Hanging from the hub of a valve's cover, this stem guides an air-inlet poppet that slides 12.5 mm up and down in water. All sizes run from the hub's underside. The hub is 6.5 mm thick and tapped 1/4-20 UNC; above it come a 4 mm jam nut, a 1 mm sheet cover and an 8.2 mm lock nut, all on the same stem. Below, the poppet's blind round bore, 9.4 to 9.8 mm wide, has its mouth 44.4 mm down and its floor 64.9 mm down when the poppet is low. Above the bore the poppet has a recess 13 mm wide, open at the top, which runs to 42.9 mm down and then narrows to the mouth. A spring of 12.2 mm inside diameter presses a washer with a 10.5 mm bore onto the poppet, 27.9 mm down in that position, and both must stay on the stem when the cover is lifted off. Yearly need: 6,000.

A round stem in a blind bore would act as a piston and slow the poppet. This one is a hexagon, 8 mm across flats: its corners, 9.24 mm across, guide the bore, and water escapes past the flats. It is turned from brass C360 hexagon bar, so the flats need no machining.

The hexagon is 50.5 mm long. With the poppet low, its tip is still 6 mm inside the bore. With the poppet high, the floor comes up to 52.4 mm and 1.9 mm remains. The tip is chamfered to find the bore.

The end of the hexagon forms a shoulder under the hub. Above it, 21 mm of 1/4-20 stud passes hub, nuts and cover, 19.7 mm in all, with a relief at its root so that the shoulder seats. A groove takes a 6 mm E-ring that lies 0.8 mm below the washer. In service the poppet carries the spring; the ring only catches it when the cover comes off.

The part in OpenSCAD (millimetres):

```openscad
/*
Vent stem. A hexagon, so that water escapes from the poppet's blind bore.

The stem is built about the hub's underside, z = 0, with the stud upward. VENT_Z, HUB_Z, VENT_STOP_Z,
POPPET_Z, WASHER_Z and CLIP_Z count up from the cover's joint face, 50 mm below the hub's underside.
*/

$fn = 96;
eps = 0.01;

BOLT_D = 6.35;
BOLT_PITCH = 25.4 / 20;
UNDERCUT_W = 2.5;
VENT_Z = 30;
HUB_Z = 50;
VENT_TRAVEL = 12.5;
DISC_T = 3;
DISC_SQUEEZE = 0.6;
VENT_STOP_Z = VENT_Z + DISC_SQUEEZE - DISC_T;  // the poppet's rim meets the cover here and takes the water's load off the poppet's rubber disc
POPPET_TOP = 7;
POPPET_Z = VENT_STOP_Z - VENT_TRAVEL;
VENT_STEM_AF = 8;
VENT_STEM_L = 50.5;
VENT_STUD_L = 21;
CLIP_GROOVE_D = 6;
CLIP_T = 0.7;
WASHER_Z = POPPET_Z + POPPET_TOP;
CLIP_Z = WASHER_Z - 1.5;

// Outline of a male thread, from its chamfered tip over the relief to the shoulder.
function stud(shoulder, tip, d = BOLT_D, pitch = BOLT_PITCH) =
    let (way = tip > shoulder ? 1 : -1, root = d / 2 - 0.7 * pitch)
    [
        [root, tip],
        [d / 2, tip - way * 0.7 * pitch],
        [d / 2, shoulder + way * UNDERCUT_W],
        [root, shoulder + way * UNDERCUT_W],
        [root, shoulder - way * eps]
    ];

// For an E-ring, DIN 6799, that lies at z.
module clip_groove(z) {
    translate([0, 0, z - 0.1])
        linear_extrude(CLIP_T + 0.1)
            difference() {
                circle(r = CLIP_GROOVE_D);
                circle(d = CLIP_GROOVE_D);
            }
}

VENT_GROOVE_Z = CLIP_Z - HUB_Z;

module stem() {
    translate([0, 0, -VENT_STEM_L])
        cylinder(h = VENT_STEM_L, d = VENT_STEM_AF / cos(30), $fn = 6);
}

module end_chamfer() {
    rotate_extrude()
        polygon([
            [3 - eps, -VENT_STEM_L - eps],
            [5, -VENT_STEM_L - eps],
            [5, 2 - VENT_STEM_L]
        ]);
}

module thread() {
    rotate_extrude()
        polygon(concat([[0, VENT_STUD_L]], stud(0, VENT_STUD_L), [[0, -eps]]));
}

difference() {
    union() {
        stem();
        thread();
    }
    end_chamfer();
    clip_groove(VENT_GROOVE_Z);
}
```
